- The end of a water inlet, onto which a fire hose snaps. 200 a year.
- Hose side: male Machino coupling, JIS B 9911 size 65. Nose 68.5 mm across and 20.5 long, with a 63.5 mm shank behind it for the pawls.
- A release ring, 25 mm long with a 63.8 mm bore, slides 14 mm on the shank and must stay captive.
- Inlet side, depths from the tube's mouth: 63.6 mm pilot bore to 4, M63 × 1.5 thread to 17, 61 mm bore with an O-ring at 23, shoulder at 29. The waterway is 57 mm.
- 12 bar of water pulls the hose off with 4.4 kN.
- Dragged over ground, wet, often dirty.

One turned tube can carry the nose, the shank and the screwed end, so nothing has to be joined. I take 6061-T6 and hard anodise it, because the pawls and the ring rub on it.

The shank shows 39 mm between nose and tube: 25 for the ring and 14 for its travel. The ring goes on from the threaded end. After that the nose holds it on one side and the tube on the other.

The spigot is 29 mm long and bottoms on the tube's shoulder. Its plain 60.9 mm end lies beyond the thread, so the O-ring never crosses the thread's crests, and a tapered tip leads it in. The thinnest section under load is the 60.8 mm neck over the 57 mm bore. It has 352 mm², so 4.4 kN gives 12.5 MPa.

The part in CadQuery (millimetres):

```python
"""Hose tail. Male Machino coupling, JIS B 9911 size 65: the pawls of the hose's half latch behind the nose.
z runs toward the hose from the centre of the inlet's ball joint; the tube's mouth is at z = 114.5, and depths in the tube run from there toward -z."""

import cadquery as cq

LEAD_IN = 1.4
LEAD_IN_L = 2
JOINT_GROOVE = 3
BALL_AT = 286
INLET_END = 460
TAIL_THREAD, TAIL_LAND, TAIL_THREAD_END, TAIL_SPIGOT = 63, 4, 17, 29  # M63 x 1.5
TAIL_SEAL_D = 61
NOSE_D, NOSE_L, SHANK_D, INLET_BORE = 68.5, 20.5, 63.5, 57  # male Machino coupling, JIS B 9911 size 65
RELEASE_L = 25
RELEASE_TRAVEL = 14
NOSE_AT = INLET_END - BALL_AT - NOSE_L
TAIL_TUBE_END = NOSE_AT - RELEASE_L - RELEASE_TRAVEL


def tail_spigot(mouth, sense):
    """The end that screws into the tail tube: pilot, relief, thread, the O-ring's nose with its lead-in, and end face."""
    pilot, neck, nose = TAIL_LAND - 1, TAIL_THREAD - 2.2, TAIL_SEAL_D - 0.1
    steps = [(SHANK_D, pilot), (neck, pilot), (neck, pilot + JOINT_GROOVE), (TAIL_THREAD, pilot + JOINT_GROOVE), (TAIL_THREAD, TAIL_THREAD_END), (nose, TAIL_THREAD_END + 1),
             (nose, TAIL_SPIGOT - LEAD_IN_L), (nose - LEAD_IN, TAIL_SPIGOT), (INLET_BORE, TAIL_SPIGOT)]
    return [(d, mouth + sense * z) for d, z in steps]


end = NOSE_AT + NOSE_L
steps = [
    *tail_spigot(TAIL_TUBE_END, -1)[::-1],
    (SHANK_D, NOSE_AT),
    (NOSE_D, NOSE_AT),
    (NOSE_D, end - 1.5),
    (NOSE_D - 2 * 1.5, end),
    (INLET_BORE + 2 * 1, end),
    (INLET_BORE, end - 1),
]
tail = (
    cq.Workplane("XZ")
    .polyline([(d / 2, z) for d, z in steps])
    .close()
    .revolve(360, (0, 0), (0, 1))
)

result = tail
```
